The friction disc of a holding brake turns with the motor's shaft and is clamped when the power goes off. It rides on a steel hexagon 54 mm across flats with 6 mm corner radii, and must slide along it.

On one side is a steel armature, 63 to 126 mm across; on the other a steel plate, 80 to 126 mm. Released, they stand 5.2 mm apart, and the disc needs 0.2 mm of that as running clearance. Applied, they clamp it with 980 N. Three posts of 8 mm stand round it, centred 57.5 mm from the axis.

It must hold at least 20 N m at standstill, and runs free at up to 3,000 rpm in a dry, closed space. We make 5,000 brakes a year.

Torque comes from radius, since the clamping force is given. The disc is 105 mm across, which keeps 1 mm clear of the posts. It rubs only in a band from 85 to 105 mm, at a mean radius of 47.7 mm. With a friction of 0.28, two faces hold 2 × 0.28 × 980 × 0.0477 = 26 N m. Inside the band both faces are relieved by 0.5 mm, so contact cannot move inward. Pressure on the band is 980 / 2,985 = 0.33 MPa.

The disc is a phenolic friction compound, pressed hot to shape with its hexagonal hole and then faced to 5 mm, because the thickness sets the air gap. The hole is 54.3 mm across flats, 0.3 mm over the hub, so the disc slides. That play also lets the hub turn by 0.7° in the hole, so it bears only near one end of each flat, 11.9 mm from the flat's middle. At 26 N m that is 26 / (6 × 0.0119) = about 365 N a flat. With a modulus of about 8 GPa for the compound, the 6 mm corner of a new hub touches a strip of only 0.6 x 4 mm, at some 150 MPa on average, which may crush the compound; whether the compound needs a metal insert is to be tested before the press tool is ordered.

The part in CadQuery (millimetres):

```python
"""Friction disc. Both faces are relieved inside the band that rubs."""

import math

import cadquery as cq

MOULD_DRAFT = 1
DISC_T, DISC_D, DISC_BAND_BORE, DISC_RELIEF = 5, 105, 85, 0.5
HUB_AF = 54
HUB_CORNER_R = 6
DISC_PLAY = 0.3


def half_section(points):
    """The face of (radius, z) points that a round piece is revolved from."""
    return cq.Workplane("XZ").polyline(points).close()


def hub_hexagon(play=0.0):
    corner_radius = (HUB_AF + play) / 2 / math.cos(math.radians(30))
    return cq.Sketch().regularPolygon(corner_radius, 6).vertices().fillet(HUB_CORNER_R)


thickness = DISC_T

band = DISC_BAND_BORE / 2
disc = cq.Workplane("XY").circle(DISC_D / 2).extrude(thickness, taper=MOULD_DRAFT)
for face, floor in ((0, DISC_RELIEF), (thickness, DISC_T - DISC_RELIEF)):
    relief = half_section(
        [(0, floor), (band - DISC_RELIEF, floor), (band - DISC_RELIEF + abs(face - floor), face), (0, face)]
    ).revolve(360, (0, 0, 0), (0, 1, 0))
    disc = disc.cut(relief)
hub = cq.Workplane("XY").placeSketch(hub_hexagon(DISC_PLAY)).extrude(thickness, taper=-MOULD_DRAFT / 2)
disc = disc.cut(hub)

result = disc
```
